In a robot's wrist joint, this piece passes the gear's torque to the next link. z = 0 is the link's face, with the gear above.
- Link: Ø58 bore, 5 mm deep; eight M3 threads on Ø68 from 0°; Ø3 dowel on Ø68 at 101°.
- Output bearing: inner ring with Ø12 bore and Ø35 outside, its face at z = 5. The joint's grease must not leak through the bore.
- Gear cup above the ring: six M4 threads on Ø19 from 0°, starting at z = 15. The class 12.9 screws are tightened to 4.5 N·m.
- Two Ø3 dowels on Ø20, at 30° and 210°, stand 3 mm out of the ring.
- A Ø9 cable tube is pressed in on the axis; a wire grommet needs a Ø5.5 hole in a 1.6 mm wall below it.
- The housing's lip seal runs on Ø74, from z = 0.5 to 3.5.
- Torque: 30 N·m. 3,000 a year.

Nearly every surface is round and must run true, so the disc is turned from bar and then drilled; only the dowel slots are milled. The M4 screws decide the alloy. At 4.5 N·m each pulls about 5.6 kN on 23 mm² under its head, or 250 MPa. That is too near the yield of 6061-T6, so it is 7075-T6. By friction the six hold 6 × 5,600 × 0.15 × 0.0095 = 48 N·m, against 30.

A spigot centres the disc in the bearing; it is turned to 11.97 mm, and swells by 0.02 mm to 11.99 mm when the tube is pressed in. An O-ring groove round it keeps the grease in. The dowels stand in radial slots with 0.6 mm of room, so they take torque but can't fight the spigot over the centre along the line through both. Across that line they have only 0.04 mm of play, so the slots are milled in the same clamping as the spigot, in line with its axis within 0.01 mm.

Screw heads sink 4 mm into the link side, which leaves 5 mm of metal under them. The Ø74 rim is the seal's track.

The part in build123d (millimetres):

```python
"""Small output flange."""

import math
from collections import namedtuple
from types import SimpleNamespace
from build123d import *

LEAD = 0.5  # lead-in chamfer
PILOT_PLAY = 0.04
SPIGOT_SWELL = 0.02  # an output flange's spigot grows by this as the cable tube is pressed in
CLOSE_FIT = 0.01  # H6/h5: the pilots that centre gear and encoders, and the bearing rings that slide
PITCH = {2: 0.4, 2.5: 0.45, 3: 0.5, 4: 0.7, 5: 0.8, 6: 1, 8: 1.25, 10: 1, 12: 1, 14: 1.5}
CLEAR = {2.5: 2.9, 3: 3.4, 4: 4.5, 5: 5.5, 6: 6.6, 8: 9}
CAP_HEAD = {2.5: (4.5, 2), 3: (5.5, 2.5), 4: (7, 3), 5: (8.5, 4), 6: (10, 5), 8: (13, 6)}  # ISO 4762: head, key
BOARD = 1.6
SEAT_SPIGOT, BRAKE_PILOT, WAVE_SPRING = 2, 1, 1
RING_HUB = 3
RING_GAP = 0.5
CODE_RING = 2
CARRIER_LID = 2
GROOVE_W, FACE_SQUEEZE, SPIGOT_CORD, SPIGOT_GROOVE = 1.5, 0.25, 1, 0.8  # of the gears' O-rings


def joint_sizes(name):
    """Sizes of a joint as (large, small). z runs from the link's face up through the gear."""
    size = lambda large, small: large if name == "Large" else small
    j = SimpleNamespace(name=name)
    # Housing
    j.d, j.out, j.branch, j.length, j.mark_angle = size((116, 73, 65, 133.5, -90), (80, 55, 47, 97.5, 90))
    j.room_d, j.branch_room_d = size((104, 85), (71, 55))
    j.seam_seal_d, j.seam_seal_z, j.mouth_d, j.mouth_z = size((112, 4.5, 109, 11), (77, 3.5, 75, 8))
    j.rim_d, j.rim, j.recess_d, j.cap_seal_d = size((96, 10, 102, 97), (63, 8, 67.6, 63))
    j.web_d, j.web, j.web_pilot = size((76, 5, 3), (49, 4, 2))
    j.notch_x, j.notch_w = size((43, 20), (28.5, 14))  # the wires' way past the web
    j.ring_bore, j.cap_pcd, j.cap_screws, j.cap_m, j.cap_first = size((97, 106.6, 4, 3, 45), (63, 72, 3, 2.5, 60))
    # Output flange, and the face that it is screwed to
    j.flange_d, j.flange, j.pilot_d, j.pilot = size((108, 6, 88, 6), (74, 4, 58, 4))
    j.m, j.flange_pcd, j.flange_screws, j.flange_first = size((4, 100, 10, 18), (3, 68, 8, 0))
    j.dowel_d, j.dowel, j.dowel_angle = size((4, 10, 108), (3, 8, 101))
    # Crossed-roller bearing
    j.roller_bore, j.race_d, j.roller_d, j.roller = size((24, 64, 85, 18), (12, 35, 55, 16))
    j.roller_z = j.flange + 1
    j.roller_top = j.roller_z + j.roller
    j.spigot_top = j.roller_z + size(6, 5)
    j.flange_seal_bore, j.flange_seal_z = j.roller_bore - 2 * SPIGOT_CORD, j.spigot_top - 1 - GROOVE_W / 2
    # Strain-wave gear set, sizes 25 and 14, high-torque type
    j.ratio = size(120, 100)
    j.gear, j.teeth_d, j.ring_gear_d, j.ring_gear, j.cup = size((25, 64, 85, 10, 30), (14, 36, 50, 6, 20))
    j.boss_d, j.boss, j.cup_z, j.cup_pcd, j.cup_m = size((44, 6, 19, 34, 6), (26, 5, 15, 19, 4))
    j.cup_dowel, j.cup_dowel_pcd = size((20, 37), (16, 20))
    j.screws, j.gear_screws, j.gear_pcd, j.gear_screw, j.gear_pilot = size((8, 12, 75, 45, 3), (6, 8, 44, 30, 2))
    j.gear_top = j.cup_z + j.cup
    j.gear_z = j.gear_top - j.ring_gear
    j.gear_screw_z = j.gear_top + size(7, 5) - j.gear_screw
    j.gear_room_d, j.gear_seal_bore, j.gear_cord = size((65.5, 66.5, 1), (37, 37.5, 0.8))  # the O-rings lie inside the screw circle
    j.groove_d, j.groove = j.gear_seal_bore + 2 * j.gear_cord, (1 - FACE_SQUEEZE) * j.gear_cord
    j.gear_seal_z = (j.gear_top + j.groove / 2, j.gear_z - j.groove / 2, j.roller_top + j.groove / 2)
    # Motor case, bearings and frameless motor
    j.case_d, j.case_pcd, j.seal_d, j.seal = size((92, 84, 32, 4), (62, 56, 21, 3))
    j.ball, j.journal_d, j.ball_d, j.ball_w, j.inner_ring_d = size((6805, 25, 37, 7, 28.8), (6802, 15, 24, 5, 17.9))
    j.stator_d, j.stator_bore, j.stack, j.end_turns, j.rotor_bore = size((76, 45, 22, 4, 30), (50, 31, 8, 3, 18))
    j.shaft_bore, j.shoulder_d, j.tube_d, j.tube_bore = size((19, 28, 18, 14), (10.8, 17, 10, 7))
    j.hub_d, j.tail_d, j.tube_end_d = j.journal_d - 1, j.journal_d - 2, j.tube_d - 1
    j.press = size(0.05, 0.04)  # H7/s6: wave generator and brake hub on the motor shaft, and the cable tube in the output flange
    j.track_d, j.ball_seat_d = j.journal_d - 0.1, j.ball_d + CLOSE_FIT
    j.tube_seal_z = j.gear_z + 1 - j.seal
    j.tube_track = (j.tube_seal_z - 2, j.tube_seal_z + j.seal + 2)
    j.front_ball_z = j.gear_top + j.seal + 1
    j.wall_top = j.front_ball_z + j.ball_w
    j.stack_z = j.wall_top + 1 + j.end_turns
    j.stack_top = j.stack_z + j.stack
    j.seat_z = j.stack_top + j.end_turns + 3
    # Brake, encoders and drive board
    j.seat, j.seat_hub_d, j.seat_angle, j.small_m = size((3, 42, 90, 3), (3, 28, 120, 2.5))
    j.brake_d, j.brake, j.brake_pcd, j.carrier_bore = size((70, 11, 61, 48), (46, 9, 38.5, 31))
    j.tube_ball, j.tube_ball_d, j.tube_ball_w = size((6703, 23, 4), (679, 14, 3))
    j.code_d, j.window_d, j.window_r = size((36, 10, 18.5), (23, 6, 12))  # where the two code rings meet; the sensor's window over them
    j.lead_r, j.lead_d = size((33, 9), (21, 5.5))
    j.board_d, j.board_bore, j.board_notch_r, j.socket_r = size((92, 10, 33, 22), (61, 5.5, 21, 17.5))
    j.centre_socket_r, j.branch_socket_r, j.signal_socket_r, j.signal_notch_r = size((30, 25, 30, 38), (18, 16.5, 21.5, 25))
    j.grommet_d, j.power_y, j.data_y, j.pillar = size((13, -1.7, 2.9, 5), (6.8, -1, 1.5, 6))  # power and data pass the grommets side by side
    j.data_socket, j.data_mouth = size(((17, 90), (39, -13)), ((10.5, 108), (23.5, -8.5)))  # toward the tube: radius and angle; toward the branch: x and y
    j.brake_z = j.seat_z + j.seat
    j.spring_z = j.brake_z - BRAKE_PILOT - WAVE_SPRING
    j.rear_ball_z = j.spring_z - j.ball_w
    j.carrier_z = j.brake_z + j.brake
    j.shaft_top = j.carrier_z + RING_HUB - RING_GAP
    j.code_z = j.shaft_top + RING_GAP + CODE_RING
    j.head_z = j.code_z + RING_GAP + CARRIER_LID
    j.carrier, j.carrier_hub_d = j.head_z - j.carrier_z, j.tube_ball_d + 3
    j.tube_ball_z = j.code_z + RING_HUB + 0.3
    j.carrier_top = j.tube_ball_z + j.tube_ball_w + 0.8
    j.board_z = j.head_z + BOARD + j.pillar
    j.flange_screw, j.cup_screw, j.housing_screw, j.seat_screw, j.brake_screw, j.cap_screw = size((12, 25, 16, 8, 20, 8), (10, 20, 12, 8, 16, 6))  # lengths
    j.cup_screw_z = j.cup_z + j.boss - j.cup_screw
    j.brake_screw_z = j.seat_z - SEAT_SPIGOT + 0.2 + j.brake_screw
    j.motor_amps, j.brake_watts, j.preload = size((11, 8, 150), (1.6, 5, 50))  # the preload, in N, is more than the gear's thrust
    j.rated, j.peak = size((117, 150), (14, 28))  # N m at the joint: motor x ratio x 0.75, or what the gear bears without end (140 and 14)
    return j


SMALL = joint_sizes("Small")
DOWEL_SLOT = 0.6  # the cup dowels' radial room in the output flange


def polar(r, angle):
    return r * math.cos(math.radians(angle)), r * math.sin(math.radians(angle))


def circle(d, count, first=0):
    """Places on a pitch circle."""
    return [polar(d / 2, first + 360 * k / count) for k in range(count)]


def corners(profile):
    """A profile's corners as (diameter, z). A third number in a corner chamfers it."""
    points = []
    for before, (d, z, *bevel), after in zip(profile[-1:] + profile, profile, profile[1:] + profile):
        if not bevel:
            points.append((d, z))
        for other in (before, after) if bevel else ():
            share = bevel[0] / math.hypot((other[0] - d) / 2, other[1] - z)
            points.append((d + (other[0] - d) * share, z + (other[1] - z) * share))
    return points


def half_section(profile, plane=Plane.XZ):
    with BuildSketch(plane) as sketch:
        add(Face(Wire.make_polygon([(d / 2, z) for d, z in corners(profile)])))
    return sketch.sketch


def above(z):
    return Plane((0, 0, z), (1, 0, 0), (0, 0, 1))


def below(z):
    return Plane((0, 0, z), (1, 0, 0), (0, 0, -1))


Holes = namedtuple("Holes", "name face places d depth how blind head sink", defaults=("drill", False, None, None))


def core_depth(holes):
    """How deep the tap drill's full diameter goes."""
    return holes.depth + 3 * PITCH[holes.d]


def drill(*groups):
    """Cuts groups of holes into the part that is being built."""
    for holes in groups:
        d, depth = holes.d, holes.depth
        mouth = [(d, 0)]
        if holes.head:
            mouth = [(holes.head[0], 0), (holes.head[0], -holes.head[1]), (d, -holes.head[1])]
        if holes.sink:
            mouth = [(holes.sink, 0), (d, (d - holes.sink) / 2)]
        floor = [(0, -depth)]
        if holes.blind and holes.how == "tap":
            core = d - PITCH[d]
            floor = [(core, -depth), (core, -core_depth(holes)), (0, -core_depth(holes) - 0.18 * core)]
        if holes.blind and holes.how == "ream":
            floor = [(d - 0.2, -depth), (d - 0.2, -depth - 0.6), (0, -depth - 0.6 - 0.18 * (d - 0.2))]
        outline = Wire.make_polygon([(across / 2, 0, z) for across, z in [(0, 0), *mouth, (d, -depth), *floor]])
        with Locations(*[holes.face.location * Pos(*place) for place in holes.places]):
            add(Solid.revolve(Face(outline), 360, Axis.Z), mode=Mode.SUBTRACT)


def output_flange_profile(j):
    """The cable tube is pressed in down to the thin floor, which also takes a grommet. An O-ring seals the spigot in the bearing's inner ring."""
    pilot_d, spigot_d, floor = j.pilot_d - PILOT_PLAY, j.roller_bore - CLOSE_FIT - SPIGOT_SWELL, BOARD - j.pilot
    root_d, low, high = j.roller_bore - 2 * SPIGOT_GROOVE, j.flange_seal_z - GROOVE_W / 2, j.flange_seal_z + GROOVE_W / 2
    return [(j.board_bore, -j.pilot), (pilot_d, -j.pilot, LEAD), (pilot_d, 0), (j.flange_d, 0), (j.flange_d, j.flange, 0.4), (j.race_d - 2, j.flange), (j.race_d - 2, j.roller_z), (spigot_d, j.roller_z),
            (spigot_d, low), (root_d, low), (root_d, high), (spigot_d, high), (spigot_d, j.spigot_top, 0.3), (j.tube_end_d, j.spigot_top, 0.3), (j.tube_end_d, floor), (j.board_bore, floor)]


def cup_dowels(j):
    """They pass from the output flange through the bearing's inner ring into the cup's boss."""
    return circle(j.cup_dowel_pcd, 2, 180 / j.screws)


def dowel_slots(j):
    """Outlines and depth of the cup dowels' seats in the output flange. The spigot alone centres it; the dowels bear only on the flanks of these radial slots."""
    with BuildSketch(above(j.roller_z)) as sketch:
        for x, y in cup_dowels(j):
            with Locations((x, y)):
                SlotCenterToCenter(DOWEL_SLOT, j.dowel_d + PILOT_PLAY, rotation=math.degrees(math.atan2(y, x)))
    return sketch.sketch, j.dowel_d + 0.5


def flange_holes(j, thickness):
    """The holes for the screws and the dowel that join the flange to the next link."""
    return [Holes("flange screws", above(thickness), circle(j.flange_pcd, j.flange_screws, j.flange_first), CLEAR[j.m], thickness),
            Holes("dowel", above(thickness), [polar(j.flange_pcd / 2, j.dowel_angle)], j.dowel_d + 0.05, thickness, "ream")]


def output_flange_holes(j):
    return [*flange_holes(j, j.flange),
            Holes("cup screws", below(-j.pilot), circle(j.cup_pcd, j.screws), CLEAR[j.cup_m], j.pilot + j.roller_z, head=(CAP_HEAD[j.cup_m][0] + 0.5, j.cup_screw_z + j.pilot))]


j = SMALL

slots, depth = dowel_slots(j)
with BuildPart() as piece:
    revolve(half_section(output_flange_profile(j)), Axis.Z)
    extrude(slots, -depth, mode=Mode.SUBTRACT)
    drill(*output_flange_holes(j))

result = piece.part
```
